Two tapered roller cones with 19.05 mm bores carry a gear cluster on this shaft, which itself must neither turn nor slide. It passes through 19.05 mm bores in two housing walls whose outer faces are 124 mm apart. From a datum 1 mm inside the front outer face, the inner wall faces lie at 32.5 and 93 mm and the cones' middles at 40.8 and 82.2 mm. O-rings sit in the walls at 20 and 114 mm, and the shaft is driven in from the front past them. An M6 set screw reaches it from below at 9 mm. Each cone brings up to 7 kN across the shaft. The unit works in oil, with the shaft's ends open to road spray; 4,000 a year.

The worst bending comes from the rear cone, 10.8 mm from its wall: at most 7 kN x 10.8 mm = 76 N m. On a 19.02 mm diameter that is about 112 MPa, so the bearing bore gives a strong enough shaft. I use 42CrMo4, turned from bar, hardened and ground, because the fit in cones and walls matters more than strength.

A plain cylinder 122 mm long stays 1 mm inside each outer face. Chamfers of 1.2 mm lead it through the O-rings. The only other feature is a milled flat for the set screw, 1 mm deep and 10 mm long, which holds the shaft both ways. It spans 4 to 14 mm from the front end. The front O-ring's groove starts beyond 18 mm, so the flat never crosses a seal as the shaft goes in.

CAD program (CadQuery, mm):

```python
"""Input shaft.

z runs to the rear from the shaft's middle, so the brief's datum, the front end, is at z = -61.
+X points down in the unit, towards the set screw.
"""

import cadquery as cq

SET_SCREW_Z = -52
SET_SCREW_SEAT = 1
PIN_D = 19.05
PIN_LENGTH = 122

PIN = PIN_D - 0.03
PIN_FLAT, PIN_FLAT_WIDTH = PIN / 2 - SET_SCREW_SEAT, 10

# seat of the set screw
seat = cq.Workplane("XY", origin=(PIN_FLAT, 0, SET_SCREW_Z)).box(
    5, PIN_D, PIN_FLAT_WIDTH, centered=(False, True, True)
)

result = (
    cq.Workplane("XY")
    .cylinder(PIN_LENGTH, PIN / 2)
    .faces("|Z")
    .edges()
    .chamfer(1.2)
    .cut(seat)
)
```
